- Job: the foot of a positioning stage's lift, bolted to a bench from above.
- Datum: plate centre, x along the long side, y to the back.
- Six upright 16 mm rods at (±177, ±68) and (±101, 0). Each has a clamp flange with two M5 screws, 20 mm either side of it along y.
- Gearbox on top: M6 screws at (-42.5, ±22), (67.5, 22), (67.5, -50); 6 mm dowels at (45, -15), (12, -50).
- An 8 mm stop rod at (-29, -55).
- Bench threads: M8 at (±145, ±85).
- A scale bracket on the front edge, at y = -102.5: two M4 screws at x = 179.5 and 193.5.
- Load: 670 N down through the gearbox, with 69 N m overturning along x and 53 N m along y at once.
- Dry room; keep the mass down. 30 a year.

The rods must stand parallel, so their places matter more than anything else here. I mill the part from 6061-T6 plate, 400 x 205 x 18 mm, and bore all six rod seats from the top. Each seat is 4 mm deep and locates its rod; the flange finds its own place on the rod and only holds it.

The flange and gearbox threads run right through the 18 mm. The bench screws sit in counterbores, so they go in from above. The gearbox's two dowels have reamed holes.

Six pockets from below, 11 mm deep with 10 mm corner radii, take about 0.66 kg off a 4 kg plate. They leave a 7 mm floor, and ribs of at least 6 mm between pockets. The areas around rods and bench screws stay at full thickness. The bracket's two M4 threads enter the front edge at mid-thickness.

CAD program (CadQuery, mm):

```python
"""Base plate."""

import cadquery as cq


def corners(u, v):
    return [(a * u, b * v) for a in (-1, 1) for b in (-1, 1)]


PITCH = {3: 0.5, 4: 0.7, 5: 0.8, 6: 1, 8: 1.25}
CLEARANCE = {3: 3.4, 4: 4.5, 5: 5.5, 6: 6.6, 8: 9}
COUNTERBORE = {3: 6, 4: 8, 5: 9.5, 6: 11, 8: 14}
SUNK = {m: m + 0.5 for m in PITCH}  # depth of a usual counterbore
LEAD_IN = 0.5
ROD_FLANGE_SPAN = 40  # SHF16
PLATE_L, PLATE_W, PLATE_T, PLATE_R = 400, 205, 18, 3
ROD_D = 16
ROD_SEAT = 4
FIXED_RODS = corners(177, 68) + [(-101, 0), (101, 0)]
ANCHORS = corners(145, 85)
RELIEF_DEPTH, RELIEF_R = 11, 10  # pockets under the plates
BASE_RELIEFS = [(-65, 0, 26, 170), (81, 62, 70, 56), (96, -62, 40, 56), (-141, 0, 38, 120), (141, 0, 38, 120), (0, 66, 64, 48)]
LIMIT_ROD_D = 8
LIMIT_ROD = (-29, -55)
GEARBOX_SCREWS = [(-42.5, -22), (-42.5, 22), (67.5, 22), (67.5, -50)]
GEARBOX_DOWELS = [(45, -15), (12, -50)]
LIFT_SCALE_X = 204
SCALE_BRACKET = (35, 76, 8)
BRACKET_SCREWS = (-7, 7)
BRACKET_X = LIFT_SCALE_X - SCALE_BRACKET[0] / 2


def lift_plate():
    return (
        cq.Workplane("XY")
        .box(PLATE_L, PLATE_W, PLATE_T, centered=(True, True, False))
        .edges("|Z")
        .fillet(PLATE_R)
    )


def reliefs(plate, pockets):
    for x, y, length, width in pockets:
        pocket = (
            cq.Workplane("XY")
            .box(length, width, RELIEF_DEPTH, centered=(True, True, False))
            .edges("|Z")
            .fillet(RELIEF_R)
            .translate((x, y, 0))
        )
        plate = plate.cut(pocket)
    return plate


def rod_feet(plate, rods):
    """A bored seat locates each rod; its flange finds its place on the rod, and only holds it."""
    flange_screws = [(x, y + side * ROD_FLANGE_SPAN / 2) for x, y in rods for side in (-1, 1)]
    return (
        plate.faces(">Z")
        .workplane(origin=(0, 0, PLATE_T))
        .pushPoints(rods)
        .hole(ROD_D, ROD_SEAT)
        .faces(">Z")
        .edges(cq.selectors.RadiusNthSelector(-1))
        .chamfer(LEAD_IN)
        .faces(">Z")
        .workplane(origin=(0, 0, PLATE_T))
        .pushPoints(flange_screws)
        .hole(5)
    )


def edge_threads(plate, middle, offsets):
    """Blind M4 threads at their major diameter, drilled two pitches further."""
    m, depth = 4, 8
    places = [(x, 0) for x in offsets]
    return (
        plate.copyWorkplane(cq.Workplane("XZ", origin=(middle, -PLATE_W / 2, PLATE_T / 2)))
        .pushPoints(places)
        .hole(m - PITCH[m], depth + 2 * PITCH[m])
        .pushPoints(places)
        .hole(m, depth)
    )


def make_base_plate():
    plate = lift_plate()
    plate = reliefs(plate, BASE_RELIEFS)
    plate = rod_feet(plate, FIXED_RODS)
    plate = (
        plate.faces(">Z")
        .workplane(origin=(0, 0, PLATE_T))
        .pushPoints(GEARBOX_SCREWS)
        .hole(6)
        .pushPoints(GEARBOX_DOWELS)
        .cskHole(6, 6.6, 90)
        .pushPoints(ANCHORS)
        .cboreHole(CLEARANCE[8], COUNTERBORE[8], SUNK[8])
        .pushPoints([LIMIT_ROD])
        .hole(LIMIT_ROD_D + 0.1, ROD_SEAT)
    )
    return edge_threads(plate, BRACKET_X, BRACKET_SCREWS)


result = make_base_plate()
```
